Please design the large gear of the first reduction in a tractor's wheel drive. A 15-tooth pinion of module 1.5, 20 degrees, with a profile shift of +0.3 and 14 mm of face, drives it at 66 mm between centres. The speed must drop from 3,000 to about 616 rpm. The pinion brings 6.4 N m for good and twice that for seconds, in both directions. The gear sits on a 22.03 mm shaft seat with a 6 x 6 mm key sunk 3.5 mm, against a shoulder; a bearing stands 13 mm from that shoulder. It runs in fluid grease, and we need 480 a year.

Speed and centre distance both lead to 73 teeth: 3,000 x 15 / 73 = 616 rpm, and 1.5 x (15 + 73) / 2 = 66 mm. Because the centres are standard, the pinion's shift of +0.3 is matched by -0.3 here. The tip diameter becomes 111.6 mm.

At the peak the shaft carries 62 N m, so the teeth push with 1.13 kN. On 12 mm of face that is 63 MPa before the tooth-form factor, roughly 190 with it. Case-hardened 16MnCr5 takes this easily, and its hard flanks resist wear in both directions. The 12 mm width leaves 1 mm to the bearing and stays inside the pinion's 14.

The blank is a plain turned disc without a web, then broached and hobbed. Case-hardening follows and can move the bore by hundredths of a millimetre, so the bore is turned slightly undersize and ground to 22 mm last, true to the teeth. The 22 mm bore is a press fit with 0.03 mm of interference. The keyway clears the key's top by 0.3 mm, and 0.5 mm chamfers let the bore start on its seat.

CAD program (CadQuery, mm):

```python
"""First wheel."""

import math
import cadquery as cq

MODULE_1 = 1.5
WHEEL_1 = 73
SHIFT_1 = 0.3
BACKLASH = 0.08
WHEEL_1_W = 12
WHEEL_1_BORE = 22
KEY_6 = (6, 6, 12, 3.5)


def gear_section(module, teeth, shift):
    """Involute teeth, 20 degrees, with a tooth on +x."""
    pressure, pitch_r = math.radians(20), module * teeth / 2
    base, tip, root = pitch_r * math.cos(pressure), pitch_r + module * (1 + shift), pitch_r - module * (1.25 - shift)
    involute = lambda a: math.tan(a) - a
    thick = module * (math.pi / 2 + 2 * shift * math.tan(pressure)) - BACKLASH
    half = lambda r: thick / (2 * pitch_r) + involute(pressure) - involute(math.acos(base / r))
    at = lambda r, a: (r * math.cos(a), r * math.sin(a))
    step, middle = 2 * math.pi / teeth, (root + tip) / 2
    outline = cq.Workplane("XY").moveTo(*at(root, -half(root)))
    for a in (k * step for k in range(teeth)):
        outline = (
            outline
            .threePointArc(at(middle, a - half(middle)), at(tip, a - half(tip)))
            .threePointArc(at(tip, a), at(tip, a + half(tip)))
            .threePointArc(at(middle, a + half(middle)), at(root, a + half(root)))
            .threePointArc(at(root, a + step / 2), at(root, a + step - half(root)))
        )
    return outline.close()


def keyway_top(key, bore):
    return bore / 2 + key[1] - key[3] + 0.3


def keyway(key, bore, length):
    return cq.Workplane("XY").box(keyway_top(key, bore), key[0], length, centered=(False, True, False))


def bore_cutter(d, length):
    return (
        cq.Workplane("XZ")
        .polyline([
            (0, 0),
            (d / 2 + 0.5, 0),
            (d / 2, 0.5),
            (d / 2, length - 0.5),
            (d / 2 + 0.5, length),
            (0, length),
        ])
        .close()
        .revolve(360, (0, 0, 0), (0, 1, 0))
    )


result = (
    gear_section(MODULE_1, WHEEL_1, -SHIFT_1)
    .extrude(WHEEL_1_W)
    .cut(bore_cutter(WHEEL_1_BORE, WHEEL_1_W))
    .cut(keyway(KEY_6, WHEEL_1_BORE, WHEEL_1_W))
)
```
